A pluggable 10 Gbit/s transceiver needs its underside closed, latched and shielded. Origin: cage stop, housing's underside, centre line; x into cage; mm.
- Housing: 12.1 wide inside, drafted 1.5°; close it to x 37.1, with electrical contact every 4.
- Cage stops at x 0; its 5.1 wide tongue, from x -1.5, loads a post 2.65 x 2.6 x 0.65, front x 2.5, with 90 N.
- Board: 11.5 wide, underside z 2.25.
- Housing's bosses: x 17.8 and 34, down to z 2.25, M1.6 countersunk screws.
- Eyes under the nose: 1.4 wide, y ±4.35, x -8.8 to -7.7, floor z -1.3.
- Handle's 0.8 wire pivots at x -6.2, z 0.2, open below; its crank, 2 long, swings down through the underside from x -7.6 to -4.2.
- Slider: 7.3 wide, z 0.55 to -1.3 (yoke 3.1, to -2), stroke 3.4, 1.0 prongs at y ±2.
- Barrel necks: 3.0, y ±3.125, z 4, from x 3.35; bodies 5.3, x 5.25 to 9.4.
- Plug bays: 4.69 high about z 4. The cover is their floor, in a housing opening 11.4 wide, x -0.85 to 3.35; slots for two webs, 0.95 wide at y ±5.225, run on to x -2.6.
- Shielding band: 0.05 thick, x 0.15 to 7.8.
- 300,000 a year.

The latch post, the stop and the slider's track all belong to the underside, so I cast them with the cover: zinc, cast in a two-part die and nickel-plated. The post's root has 4.9 mm², so 90 N gives 18 MPa in shear. Its front is square; the rear is ramped and pointed, to press the tongue down on the way in.

Behind the nose it is a pan with a 0.8 floor, whose rim carries the board at z 2.25. A wall rises to the barrels' axis and closes round their necks. Ten ribs a side, 3.6 apart, overlap the housing's walls by 0.01 before plating. Their 3° draft makes them bear at the lower edge, where the walls give.

Forward, a tray guides the slider, and its rails shut the wire's pivots. Two toes hook into the eyes, so only two screws are needed. The stop is 13.6 wide, with a 6.3 gap for the tongue.

The part in CadQuery (millimetres):

```python
"""Cover."""

import cadquery as cq
from math import radians, sin, tan

LENGTH, WIDTH, HEIGHT = 47.5, 13.6, 8.55  # the draft leaves 13.3 at the top; plated and closed, it stays within 13.55 +-0.25
OUTER_DRAFT = 1
INNER_DRAFT = 1.5
ROOM_W = 12.1
WALL = 0.8
SEAM = 0.1
PLAY = 0.1
CONTACTS, CONTACT_PITCH, CONTACT_D, NIP = 10, 3.6, 0.6, 0.01  # ribs on the cover's sides press on the body's walls and close the shield; the plating adds to their nip
CONTACT_DRAFT = 3  # the ribs lean away from the walls, and bear at their lower edge, where the walls can spring
OPEN_X = LENGTH - 10.4
POST_X, POST_L, POST_W, POST_H, POST_LAND, POST_TIP = 2.5, 2.6, 2.65, 0.65, 0.7, 0.6  # latch post
PORT_PITCH, AXIS_Z, BAY = 6.25, 4, 4.69
PORTS = (PORT_PITCH / 2, -PORT_PITCH / 2)  # transmit, receive
FLOOR_Z, FLOOR_X = AXIS_Z - BAY / 2, -0.85  # behind FLOOR_X the cover is the bays' floor
NECK_D, NECK_X, NECK_L, RIB_T, BARREL_D, SADDLE_X, FLOAT = 3, 3.35, 1.8, 1.1, 5.3, 8, 0.05
BOARD_Z = 2.25
BOARD_GAP = 0.15
SCREWS = (17.8, 34)
SCREW_D = 1.6
SCREW_HEAD = 3
SCREW_HEAD_H = 1
SCREW_HOLE = 1.8
SCREW_SINK = 0.15
SCREW_RIM = SCREW_HEAD_H - (SCREW_HEAD - SCREW_D) / 2
BOSS_D = 4
COLLAR_L = 7.8
COLLAR_R = 0.25
GROOVE_L, GROOVE_R, GROOVE, TIP_GROOVE = COLLAR_L + 0.1, COLLAR_R + 0.1, 0.15, 0.4
FINGER_CREST = 0.9
WIRE = 0.8
PIVOT_X = -6.2
PIVOT_Z = 0.2
CRANK = 2
CRANK_LEAD = 44
CRANK_X = PIVOT_X - CRANK * sin(radians(CRANK_LEAD))
STROKE, JOURNAL_D = PIVOT_X + CRANK - CRANK_X, WIRE + PLAY
TRAY_X, TRAY_W, TRAY_H, STOP_L, FLOOR_W, WEB_X, WEB_T = -7.4, 10.7, 2, 1.9, 11.2, -2.5, 0.75
TRACK_W, TRACK_TOP, RAIL_Z, TRACK_Z = 7.6, PIVOT_Z + JOURNAL_D / 2, PIVOT_Z - JOURNAL_D / 2, -1.4
TONGUE_ROOM, TONGUE_REACH, OVERRUN = 6.3, 1.7, 0.2
YOKE_W = 3.1
YOKE_L = 2.7
PRONG_Y = 2
PRONG_SLOT = 1.3
EYE_X = -7.7
EYE_L = 1.1
EYE_Y = 4.35
TOE_W = 1.1
TOE_Z = -1.3


def drafted(plan, z0, z1, draft):
    """A cast feature with that plan at z0, narrowing by its draft toward z1."""
    solid = plan.extrude(abs(z1 - z0), taper=draft)
    return (solid if z1 > z0 else solid.mirror("XY")).translate((0, 0, z0))


def block(x0, x1, width, z0, z1, y=0, draft=INNER_DRAFT):
    plan = cq.Workplane("XY").center((x0 + x1) / 2, y).rect(x1 - x0, width)
    return drafted(plan, z0, z1, draft)


def boss(x, y, d, z0, z1, tie=0, draft=INNER_DRAFT):
    plan = cq.Workplane("XY").center(x, y)
    if tie:
        plan = (
            plan.moveTo(0, d / 2)
            .threePointArc((-d / 2, 0), (0, -d / 2))
            .lineTo(tie, -d / 2)
            .lineTo(tie, d / 2)
            .close()
        )
    else:
        plan = plan.circle(d / 2)
    return drafted(plan, z0, z1, draft)


def neck_corners(depth):
    """The shell's section, so deep under its skin."""
    low, high = [WIDTH / 2 - depth - z * tan(radians(OUTER_DRAFT)) for z in (depth, HEIGHT - depth)]
    return [(high, HEIGHT - depth), (low, depth), (-low, depth), (-high, HEIGHT - depth)]


def cut_collar_groove(part):
    """The collar's groove round body and cover, deeper where the fingers' tips dip in."""
    for length, depth in ((GROOVE_L, GROOVE), (FINGER_CREST, TIP_GROOVE)):
        neck = (
            cq.Workplane("YZ")
            .polyline(neck_corners(depth)[::-1])
            .close()
            .extrude(length)
            .edges("|X")
            .fillet(GROOVE_R)
        )
        ring = cq.Workplane("YZ").rect(2 * WIDTH, 3 * HEIGHT).extrude(length).cut(neck)
        part = part.cut(ring)
    return part


def cut_seats(part):
    """Half-round seats for the barrels' necks and bodies."""
    for x, length, d in ((NECK_X, NECK_L, NECK_D), (SADDLE_X, RIB_T, BARREL_D)):
        part = part.cut(
            cq.Workplane("YZ", origin=(x - 0.25, 0, 0))
            .pushPoints([(y, AXIS_Z) for y in PORTS])
            .circle((d + FLOAT) / 2)
            .extrude(length + 0.5)
        )
    return part


def make_track():
    """The slider's room in the cover: a track, open underneath for crank and yoke, and two slots that guide the prongs' tips."""
    track = (
        block(TRAY_X - PLAY, FLOOR_X + SEAM, TRACK_W, RAIL_Z, TRACK_Z)
        .union(block(TRAY_X - PLAY, PIVOT_X + CRANK + WIRE / 2, TONGUE_ROOM, TRACK_Z, -TRAY_H))
        .union(block(PIVOT_X, CRANK_X + YOKE_L / 2 + STROKE + OVERRUN + PLAY, YOKE_W + 3 * PLAY, TRACK_Z, -TRAY_H))
    )
    for y in (PRONG_Y, -PRONG_Y):
        track = track.union(block(FLOOR_X, 2 * PLAY, PRONG_SLOT + PLAY / 2, FLOOR_Z, 0, y))
    return track


inside, pan = ROOM_W - 2 * SEAM, ROOM_W - 2 * WALL - SEAM

# Pan that carries the board's edges, with the bays' floor, saddle, bosses and the shield wall, which the screws draw tight
cover = (
    block(NECK_X, OPEN_X, inside, 0, BOARD_Z)
    .cut(block(NECK_X + RIB_T, OPEN_X - WALL, pan, BOARD_Z, WALL))
    .cut(block(OPEN_X - 1, OPEN_X + 1, pan, BOARD_Z, BOARD_Z - BOARD_GAP))
    .union(block(FLOOR_X + SEAM, NECK_X + 0.2, FLOOR_W, RAIL_Z, FLOOR_Z))
)
for x, top in ((NECK_X, AXIS_Z + NIP), (SADDLE_X, BOARD_Z)):
    cover = cover.union(block(x, x + RIB_T, inside, 0, top))
for x, tie in zip(SCREWS, (0, OPEN_X - WALL / 2 - SCREWS[1])):
    cover = cover.union(boss(x, 0, BOSS_D - PLAY, 0, BOARD_Z))
    cover = cover.union(boss(x, 0, SCREW_HEAD + 2 * WALL, 0, SCREW_SINK + SCREW_HEAD_H, tie=tie))
for way in (1, -1):  # contact ribs; the first runs up the shield wall's end
    for n in range(CONTACTS):
        cover = cover.union(
            boss(NECK_X + RIB_T / 2 + n * CONTACT_PITCH, way * ((ROOM_W - CONTACT_D) / 2 + NIP), CONTACT_D, 0,
                 BOARD_Z if n else AXIS_Z + NIP, draft=CONTACT_DRAFT)
        )
cover = cut_seats(cover)
cover = cut_collar_groove(cover)

# Tray under the nose, whose rails close the journals; the stop against the cage, the toes, and webs that tie it to the pan
cover = cover.union(block(TRAY_X, 0, TRAY_W, RAIL_Z, -TRAY_H))
cover = cover.union(
    cq.Workplane("XZ")
    .polyline([(-STOP_L, RAIL_Z), (-STOP_L + 0.5, -TRAY_H), (0, -TRAY_H), (0, RAIL_Z)])
    .close()
    .extrude(WIDTH / 2, both=True)
)
for way in (1, -1):
    cover = (
        cover.union(block(EYE_X - EYE_L + PLAY, TRAY_X + PLAY, TOE_W, RAIL_Z, TOE_Z, way * EYE_Y))
        .union(block(WEB_X, 0, WEB_T, RAIL_Z, FLOOR_Z, way * (FLOOR_W - WEB_T) / 2))
        .cut(block(0, STROKE + OVERRUN + PLAY, PRONG_SLOT, 0, TRACK_TOP, way * PRONG_Y))  # its roof backs the prong
    )
cover = cover.cut(make_track())
cover = cover.cut(block(-TONGUE_REACH, 1, TONGUE_ROOM, -TRAY_H, 0))  # room for the cage's tongue

# latch post: square to the front, pointed and ramped to the rear
side = [(POST_X, -POST_W / 2), (POST_X + POST_LAND, -POST_W / 2), (POST_X + POST_L, -POST_TIP / 2)]
cover = cover.union(
    cq.Workplane("XY", origin=(0, 0, GROOVE))
    .polyline(side + [(x, -y) for x, y in side[::-1]])
    .close()
    .extrude(-GROOVE - POST_H)
)
cover = cover.cut(
    cq.Workplane("XZ")
    .polyline([(POST_X + POST_LAND, -POST_H), (POST_X + POST_L, -POST_H), (POST_X + POST_L, 0)])
    .close()
    .extrude(POST_W, both=True)
)

# Screw holes, sunk from below
sink = SCREW_SINK + SCREW_RIM - PLAY
below = cq.Workplane(cq.Plane(origin=(0, 0, sink), xDir=(1, 0, 0), normal=(0, 0, -1)))
cover = (
    cover.copyWorkplane(below)
    .pushPoints([(x, 0) for x in SCREWS])
    .cskHole(SCREW_HOLE, SCREW_HEAD + 2 * PLAY, 90)
    .pushPoints([(x, 0) for x in SCREWS])
    .circle(SCREW_HEAD / 2 + PLAY)
    .cutBlind(sink)
)

result = cover
```
